One M10 carriage bolt clamps the main joint of a panelboard, tightened to 22 Nm from the front only. Design the support that stops it turning, carries the joint's rear insulator and earths the bolt to the pan.

From the bolt's axis and the pan's face:

- The insulator sits on a flat face at 20 mm.
- The bolt's head, 24 mm across and 5 high, is behind that face, with a spring washer 32 mm across and 2.8 thick between.
- A rubber buffer 9 mm high stands on the pan under the head.
- The bolt's square neck is 10 mm, up to about 10.6 with tolerance, and 6 long.
- The pan has a slot of 14.4 × 3.3 mm centred 23.75 mm below the axis, its long side across the panel, and an M6 thread 38 mm above.

Indoor, 2,000 a year.

The bolt can't be held from behind once the interior is built, so the bracket grips its neck. A square hole of 11 mm takes the largest neck.

The shape is a bridge of 2.5 mm steel, 32 mm wide and 50 between its outer faces. Inside there is 45 mm for the 32 mm washer, and 17.5 of height. Buffer, head and washer take 16.8, so a loose bolt can drop only 0.7 mm and its neck stays in the hole.

One leg ends in a tongue 14 mm wide that enters the slot. The other has a foot with a 6.6 mm hole for the M6 screw, which also makes the earth contact. Tongue and screw are 61.75 mm apart, so 22 Nm puts about 356 N on each. The tongue, 14 × 2.5, sees 10 MPa in shear.

The blank is cut by laser and bent three times. Zinc plating rather than paint keeps the contact conductive.

The part in build123d (millimetres):

```python
"""Anti turn bracket. Its square hole holds the joint bolt. One leg has a tongue in a slot of the pan; the foot of the other is screwed on bare metal and earths the bolt. From the bolt's axis and the pan's face, x runs up the panel and z to the front."""

from build123d import *

PLATE = 2.5  # pan and what stands on it
CLEAR = {4: 4.5, 5: 5.5, 6: 6.6, 8: 9, 10: 11}  # square holes of these sizes take the largest necks of DIN 603
BAR_PITCH = 33
BAR_H = [29 + BAR_PITCH * k for k in range(3)]
JOINT_BOLT = 10
SKIRT_T = 3
CAP_PAD_HIGH = 6
CAP_T = SKIRT_T + CAP_PAD_HIGH
SADDLE_H, SADDLE_W, SADDLE_LONG, TONGUE, TONGUE_DEEP = BAR_H[0] - CAP_T, 50, 32, 14, 4
SADDLE_FOOT = 22
SADDLE_SCREW_Y = 38
UP = (Align.CENTER, Align.CENTER, Align.MIN)
DOWN = (Align.CENTER, Align.CENTER, Align.MAX)


def along(y=0):
    """The plane of a section (x, z) that is extruded along y."""
    return Plane.XZ.offset(-y)


def folded(plane, points, thick, radius=None):
    """Section of bent sheet: one face runs through the points, and the metal lies to their left."""
    radius = radius or thick
    face = [Vector(*p) for p in points]
    ways = [(b - a).normalized() for a, b in zip(face, face[1:])]
    lefts = [Vector(-w.Y, w.X) for w in ways]
    other = [p + (a + b) * (thick / (1 + a.dot(b))) for p, a, b in zip(face, lefts[:1] + lefts, lefts + lefts[-1:])]
    with BuildSketch() as section:
        Polygon(*face, *other[::-1], align=None)
        for k in range(1, len(face) - 1):
            inner, outer = (other[k], face[k]) if ways[k].dot(lefts[k - 1]) > 0 else (face[k], other[k])
            fillet(section.vertices().sort_by_distance(inner)[0], radius)
            fillet(section.vertices().sort_by_distance(outer)[0], radius + thick)
    return plane * section.sketch


def holes(places, d, plane=Plane.XY, reach=300):
    """Round holes square to the plane, which reach so far to either side of it."""
    with Locations(plane), Locations(*places):
        Cylinder(d / 2, 2 * reach, mode=Mode.SUBTRACT)


half = SADDLE_W / 2
with BuildPart() as bracket:
    section = [(half + SADDLE_FOOT, PLATE), (half, PLATE), (half, SADDLE_H), (-half, SADDLE_H), (-half, 0)]
    extrude(folded(along(), section, PLATE), SADDLE_LONG / 2, both=True)
    with Locations((PLATE / 2 - half, 0)):
        Box(PLATE, TONGUE, TONGUE_DEEP, align=DOWN)
    Box(CLEAR[JOINT_BOLT], CLEAR[JOINT_BOLT], SADDLE_H, align=UP, mode=Mode.SUBTRACT)
    holes([(SADDLE_SCREW_Y, 0)], CLEAR[6])

result = bracket.part
```
